Close a gearbox and carry its motor. x starts midway between the axles, y at their height, z at the case's rim, pointing in.

The 1.5 mm rim follows radius 15 around the axles (x ±37, y 0), a roof at y 25.5 and a belly at y -6. Its 1.65 mm screw holes are at (±45, 14.6) and (±22.4, -4.9). The axles' 2.6 mm tips start at z 2.5, their gears at z 7.5. Wheels are pressed on afterwards, so the axle ends must stay reachable.

Pins of 2 mm end at z -0.5, at x 14.95, 0 and -14.95, y 9.48; their gears start at z 1.7, 7.0 and 10.4. A 25.7 mm wheel turns 14.95 mm to the +x side of the last two.

The motor (20.1 mm, flats 15.1, boss 6.1, pinion 6.0) sits at (29.4, 13.4), wide axis 70 degrees from x. Its cap needs screws 12 mm either side, across the flats. Stall torque 3.6 N mm; lint about; 2,000 yearly.

Pin seats, axle bearings and motor seat must keep their places to each other, so I mould them as one ABS piece on a 1.5 mm plate.

A lip 1.2 mm high fits inside the rim with 0.2 mm of play a side and keeps lint out. The pin beside the motor has a round hole with only 0.05 mm a side, so it locates the cover, not the lip. The other two have slots, so small errors in pitch don't jam the assembly.

Posts hold the second and third gears at their heights. They are half posts: a full one has a 2.35 mm radius, and the neighbouring wheel comes within 2.1 mm of the pin's centre.

The inner axle bearings rise to z 7.3, just short of the gears, and are open right through, so a press can back the axle.

Outside, a cradle 6 mm deep grips the motor's flats with 0.1 mm of play and takes its torque. Two bosses beside it take the cap's screws. The 6.2 mm hole centres the motor's boss and lets the pinion pass with the motor.

The part in CadQuery (millimetres):

```python
"""Gear cover."""

import math
import cadquery as cq

LOWER_Z = 52
TYRE_D = 52
WHEELBASE = 74
AXLE_X, AXLE_Z = WHEELBASE / 2, TYRE_D / 2
MODULE = 0.5
PINION_TEETH, WHEEL_TEETH, AXLE_TEETH = 10, 50, 46
MESH_SET = 0.05  # the pins stand this much closer, since the load takes up the play in the bores
STAGE = MODULE * (PINION_TEETH + WHEEL_TEETH) / 2 - MESH_SET
LAST_STAGE = MODULE * (WHEEL_TEETH + AXLE_TEETH) / 2
CLUSTER_L = 8.5
IDLER_L = 5.1
AXLE_GEAR_L = 8
AXLE_HUB_D = 6.4
PIN_D = 2
LEAD_IN = 0.3
END_PLAY = 0.2
CASE_DEPTH = 19.5
WALL = 1.5
DRAFT = 1
BOSS_DRAFT = 0.5
MOUNT_TOP = LOWER_Z - AXLE_Z
CASE_TOP, CASE_BELLY, CASE_ROOF_X, CASE_SHOULDER, WELL_R = MOUNT_TOP - 0.5, -6, 31, 21.5, 15
END_ANGLE, RAMP_ANGLE, CASE_CORNER = 15, 240, 8  # where the end wall and the belly's ramp leave the axle well
INNER_BORE = 2.75
BOSS_D = 4.8
PILOT_D = 1.65
TAPPING_CLEAR = 2.6
BOSS_INSET = 3.5
LIP_H, LIP_T, LIP_PLAY, PIN_BOSS_H, PIN_SINK, PIN_PLAY, PIN_SLOT = 1.2, 1, 0.2, 1.5, 0.5, 0.1, 2.3
FIRST_Z = PIN_BOSS_H + END_PLAY
SECOND_Z = FIRST_Z + IDLER_L + END_PLAY
GEAR_END = SECOND_Z + CLUSTER_L
PIN_Y = math.sqrt(LAST_STAGE ** 2 - (AXLE_X - STAGE) ** 2)
PINS = [(STAGE, PIN_Y), (0, PIN_Y), (-STAGE, PIN_Y)]
AXLES = [(AXLE_X, 0), (-AXLE_X, 0)]
MOTOR_D = 20.1
MOTOR_FLATS = 15.1
MOTOR_BOSS_D = 6.1
MOTOR_ANGLE, MOTOR_TURN = 15, 70
CRADLE_H = 6
CRADLE_PLAY = 0.1
EAR_Y = 12


def polar(origin, radius, angle):
    return origin[0] + radius * math.cos(math.radians(angle)), origin[1] + radius * math.sin(math.radians(angle))


def lean(length, angle=DRAFT):
    return length * math.tan(math.radians(angle))


def core_pin(d, depth):
    """A moulded hole, d wide at its far end, with draft toward its mouth at z = 0."""
    return cq.Solid.makeCone(d / 2 + lean(depth, BOSS_DRAFT), d / 2, depth)


def placed(solid, points, z=0):
    """Copies of a solid at the points, raised to z."""
    copies = [solid.moved(cq.Location((x, y, z))) for x, y in points]
    return cq.Workplane(obj=cq.Compound.makeCompound(copies))


MOTOR_AT = polar(PINS[0], STAGE + MESH_SET, MOTOR_ANGLE)
CAP_SCREWS = [polar(MOTOR_AT, EAR_Y, MOTOR_TURN + way * 90) for way in (1, -1)]
BOSSES = [(polar(polar(AXLES[0], WELL_R - BOSS_INSET, angle), along, angle + 90), angle) for angle, along in ((END_ANGLE, 12), (RAMP_ANGLE, -10.2))]
BOSSES += [((-x, y), 180 - angle) for (x, y), angle in BOSSES]
COVER_SCREWS = [at for at, _ in BOSSES]


def case_outline(inset=0):
    """The gearbox seen from the side: flat roof, sloping shoulders, two axle wells and a raised belly."""
    end, ramp = polar(AXLES[0], WELL_R, END_ANGLE), polar(AXLES[0], WELL_R, RAMP_ANGLE)
    shoulder = (end[0] - lean(CASE_SHOULDER - end[1], END_ANGLE), CASE_SHOULDER)
    belly = (ramp[0] - lean(CASE_BELLY - ramp[1], RAMP_ANGLE), CASE_BELLY)
    roof, well = (CASE_ROOF_X, CASE_TOP), (AXLE_X, -WELL_R)

    def mirrored(point):
        return -point[0], point[1]

    sharp = (
        cq.Workplane("XY")
        .moveTo(*ramp)
        .threePointArc(well, end)
        .lineTo(*shoulder)
        .lineTo(*roof)
        .lineTo(*mirrored(roof))
        .lineTo(*mirrored(shoulder))
        .lineTo(*mirrored(end))
        .threePointArc(mirrored(well), mirrored(ramp))
        .lineTo(*mirrored(belly))
        .lineTo(*belly)
        .close()
        .val()
    )
    face = cq.Face.makeFromWires(sharp)
    corners = [
        v for v in face.Vertices()
        if min(abs(v.Y - y) for y in (CASE_TOP, CASE_SHOULDER, CASE_BELLY)) < 0.01
    ]
    outline = face.fillet2D(CASE_CORNER, corners).outerWire()
    return outline.offset2D(-inset)[0] if inset else outline


def motor_outline(workplane, grow=0):
    r, flat = MOTOR_D / 2 + grow, MOTOR_FLATS / 2 + grow
    x = math.sqrt(r ** 2 - flat ** 2)
    return (
        workplane.moveTo(x, -flat)
        .threePointArc((r, 0), (x, flat))
        .lineTo(-x, flat)
        .threePointArc((-r, 0), (-x, -flat))
        .close()
    )


outer_face = case_outline(lean(WALL)).moved(cq.Location((0, 0, -WALL)))
cover = cq.Workplane(obj=cq.Solid.makeLoft([case_outline(), outer_face]))

# The lip keeps lint out; it is looser than the pin holes, which place the cover
lip = (
    cq.Sketch()
    .face(case_outline(WALL + LIP_PLAY))
    .face(case_outline(WALL + LIP_PLAY + LIP_T), mode="s")
)
for at, angle in BOSSES:
    lip = lip.push([at]).rect(2 * BOSS_INSET - WALL, BOSS_D + 2 * LEAD_IN, angle=angle, mode="s").reset()
cover = cover.union(cq.Workplane("XY").placeSketch(lip).extrude(LIP_H, taper=3))

# Seats of the pins; a half post beside two of them keeps their gears in place
cover = cover.union(placed(cq.Solid.makeCone(BOSS_D / 2 + 0.1, BOSS_D / 2, LIP_H), PINS))
cover = cover.union(placed(cq.Solid.makeCone(BOSS_D / 2, BOSS_D / 2 - 0.1, PIN_BOSS_H - LIP_H), PINS[:1], LIP_H))
post_r = BOSS_D / 2 - 0.05
for (x, y), top in ((PINS[1], SECOND_Z - END_PLAY), (PINS[2], GEAR_END - IDLER_L - END_PLAY)):
    cover = cover.union(
        cq.Workplane("XY", origin=(x, y, LIP_H))
        .moveTo(0, post_r)
        .threePointArc((-post_r, 0), (0, -post_r))
        .close()
        .extrude(top - LIP_H, taper=BOSS_DRAFT)
    )
pin_holes = (  # the pin beside the motor locates; slots take the other two
    cq.Workplane("XY", origin=(0, 0, -PIN_SINK - PIN_PLAY))
    .pushPoints(PINS[:1])
    .circle((PIN_D + PIN_PLAY) / 2)
    .extrude(CASE_DEPTH)
)
pin_slots = (
    cq.Workplane("XY", origin=(0, 0, -PIN_SINK - PIN_PLAY))
    .pushPoints(PINS[1:])
    .slot2D(PIN_SLOT, PIN_D + PIN_PLAY)
    .extrude(CASE_DEPTH)
)
cover = (
    cover.cut(pin_holes)
    .cut(pin_slots)
    .cut(placed(cq.Solid.makeCone((PIN_D + PIN_PLAY) / 2, PIN_D / 2 + 0.2, LEAD_IN), PINS, LIP_H - LEAD_IN))
    .cut(placed(cq.Solid.makeCone(PIN_D / 2 + 0.2, PIN_D / 2 + 0.35, CASE_DEPTH), PINS, LIP_H))
)

# Inner axle bearings, open so that a press can back the axle
bearing_top = GEAR_END - AXLE_GEAR_L - END_PLAY
bore = core_pin(INNER_BORE, bearing_top + WALL).rotate(cq.Vector(0, 0, 0), cq.Vector(1, 0, 0), 180)
cover = (
    cover.union(placed(cq.Solid.makeCone(AXLE_HUB_D / 2 + lean(bearing_top), AXLE_HUB_D / 2, bearing_top), AXLES))
    .cut(placed(bore, AXLES, bearing_top))
    .cut(placed(cq.Solid.makeCone(INNER_BORE / 2, INNER_BORE / 2 + LEAD_IN, LEAD_IN), AXLES, bearing_top - LEAD_IN))
)

# Motor cradle with the cap's two bosses
turn = (*polar((0, 0), 1, MOTOR_TURN), 0)
seat = cq.Plane(origin=(*MOTOR_AT, -WALL), xDir=turn, normal=(0, 0, 1))
cradle_end = cq.Plane(origin=(*MOTOR_AT, -WALL - CRADLE_H), xDir=turn, normal=(0, 0, 1))
cradle = motor_outline(cq.Workplane(seat), CRADLE_PLAY + WALL + 0.2).extrude(-CRADLE_H, taper=BOSS_DRAFT)
ears = cq.Workplane(seat).slot2D(2 * EAR_Y + BOSS_D, BOSS_D, 90).extrude(-CRADLE_H, taper=BOSS_DRAFT)
pocket = motor_outline(cq.Workplane(cradle_end), CRADLE_PLAY + lean(CRADLE_H, BOSS_DRAFT)).extrude(
    CRADLE_H, taper=BOSS_DRAFT
)
cover = cover.union(cradle.union(ears)).cut(pocket)
motor_hole = cq.Workplane("XY").pushPoints([MOTOR_AT]).circle(MOTOR_BOSS_D / 2 + 0.05).extrude(WALL, both=True)
motor_lead = cq.Solid.makeCone(MOTOR_BOSS_D / 2 + 0.05 + LEAD_IN, MOTOR_BOSS_D / 2 + 0.05, LEAD_IN)
cover = cover.cut(motor_hole).cut(placed(motor_lead, [MOTOR_AT], -WALL))
cover = cover.cut(placed(core_pin(PILOT_D, CRADLE_H), CAP_SCREWS, -WALL - CRADLE_H))
cover = cover.cut(
    cq.Workplane("XY").pushPoints(COVER_SCREWS).circle(TAPPING_CLEAR / 2).extrude(WALL, both=True)
)

result = cover
```
